A palm-sized gripper's servo needs the lower end of its 23 × 12 mm housing, closing over the motor's rear and a circuit board, with x from the middle and z from the bottom face. The body above meets it at z 8 and has two locating lips 4.4 mm long and 0.5 mm deep, centred at x 5.2 with outer faces 11 mm apart; four M1.4 screws come down on 20.6 × 9.6 mm to z 4.3; the 12 mm motor at x −5.1 ends at z 3.1, its solder tags at z 2.2; the board's underside is at z 4.5 between x 1.1 and 9.9, and a soft 4 mm pad under it must be squeezed 0.3 mm to carry off up to 1.2 W. A flat three-wire lead in a rubber grommet leaves at the +x end, centred at z 3.35; use is dry and indoors, 10,000 a year.

Heat from the board has to reach the outside, so the cover is metal: 6061-T6 milled from bar in two set-ups, tapped and anodised black. The floor lies at 0.8 mm, which leaves 3.7 mm under the board and squeezes the 4 mm pad by the 0.3 mm asked.

The screws enter blind threads from the seam. They engage 3.7 mm, and the bottom face stays plain. Clearing a 12 mm motor takes a 12.1 mm relief in a 12 mm cover, so the sides open into 3.3 mm windows where the wall would otherwise run out to nothing. The relief stops at 3 mm, 0.1 mm below the motor.

A rebate takes the body's lips with 0.03 mm of play on each side. The lead's notch is 4.6 mm wide and open to the seam, so the grommet drops in with its wires already soldered.

CAD program (build123d, mm):

```python
"""Bottom cover."""

from build123d import *

CASE_L, CASE_W, CASE_R = 23, 12, 1
LOWER_SEAM_Z = 8
BOTTOM_CHAMFER = 0.4
WINDOW_W, WINDOW_Z = 3.3, 3
MOTOR_X = -5.1
MOTOR_D = 12
MOTOR_RELIEF_D = MOTOR_D + 0.1
SCREW_D = 1.4
SCREW_PITCH = 0.3
SCREW_GRID = (20.6, 9.6)
SCREW_TAP_DEPTH = 4.2
SCREW_DRILL_DEPTH = 4.8
FLOOR_Z = 0.8
BAY_W, BAY_X0, BAY_X1, BAY_CORNER, BAY_R = 10.2, 1.4, 10.8, 2.5, 1.6  # electronics bay
LIP_T = 0.4
LIP_X = 5.2
LIP_PLAY = 0.03
REBATE_L, REBATE_H, REBATE_R = 6.6, 0.6, 1.1
NOTCH_W, NOTCH_Z = 4.6, 2.25  # the lead leaves low, so that the servo tilts into its cut-out lead first
MOTOR_LEAD_IN = 0.1


def level(z):
    return Plane.XY.offset(z)


def case_outline():
    with BuildSketch() as outline:
        RectangleRounded(CASE_L, CASE_W, CASE_R)
    return outline.sketch


def bay_outline(x0=BAY_X0, x1=BAY_X1, inset=0):
    """The electronics bay from x0 to x1, its far corners cut off to leave the screw posts."""
    y, cut = BAY_W / 2, BAY_CORNER - (BAY_X1 - x1)
    with BuildSketch() as outline:
        Polygon((x0, -y), (x1 - cut, -y), (x1, cut - y), (x1, y - cut), (x1 - cut, y), (x0, y), align=None)
        fillet(outline.vertices(), BAY_R)
        if inset:
            offset(amount=-inset, mode=Mode.REPLACE)
    return outline.sketch


def well_outline(inset=0):
    """The bottom cover's well: the bay, carried on round the motor's rear."""
    with BuildSketch() as outline:
        add(bay_outline(x0=MOTOR_X - BAY_R))
        with Locations((MOTOR_X, 0)):
            Rectangle(BAY_W, BAY_W, align=(Align.MAX, Align.CENTER), mode=Mode.SUBTRACT)
            Circle(BAY_W / 2)
        if inset:
            offset(amount=-inset, mode=Mode.REPLACE)
    return outline.sketch


def rebate_outline():
    with BuildSketch() as outline:
        with Locations((LIP_X, 0)):
            RectangleRounded(REBATE_L, BAY_W + 2 * (LIP_T + LIP_PLAY), REBATE_R)
    return outline.sketch


ON_BASE = (Align.CENTER, Align.CENTER, Align.MIN)
SCREW_PLACES = [(x * SCREW_GRID[0] / 2, y * SCREW_GRID[1] / 2) for x in (-1, 1) for y in (-1, 1)]

with BuildPart() as cover:
    extrude(case_outline(), LOWER_SEAM_Z)
    chamfer(cover.edges().group_by(Axis.Z)[0], BOTTOM_CHAMFER)
    extrude(level(FLOOR_Z) * well_outline(), LOWER_SEAM_Z, mode=Mode.SUBTRACT)
    with Locations((MOTOR_X, 0, WINDOW_Z)):  # the motor's relief breaks out into a window on each side
        Box(WINDOW_W, 2 * CASE_W, LOWER_SEAM_Z, align=ON_BASE, mode=Mode.SUBTRACT)
    with Locations((MOTOR_X, 0, LOWER_SEAM_Z)):
        CounterSinkHole(MOTOR_RELIEF_D / 2, MOTOR_RELIEF_D / 2 + MOTOR_LEAD_IN, LOWER_SEAM_Z - WINDOW_Z, 90)
    extrude(level(LOWER_SEAM_Z) * rebate_outline(), -REBATE_H, mode=Mode.SUBTRACT)
    with Locations((CASE_L / 2, 0, NOTCH_Z)):  # notch for the lead
        Box(2 * BAY_CORNER, NOTCH_W, LOWER_SEAM_Z, align=ON_BASE, mode=Mode.SUBTRACT)
    with Locations(*[(x, y, LOWER_SEAM_Z) for x, y in SCREW_PLACES]):  # M1.4 blind
        Hole(SCREW_D / 2, SCREW_TAP_DEPTH)
        Hole((SCREW_D - SCREW_PITCH) / 2, SCREW_DRILL_DEPTH)

result = cover.part
```
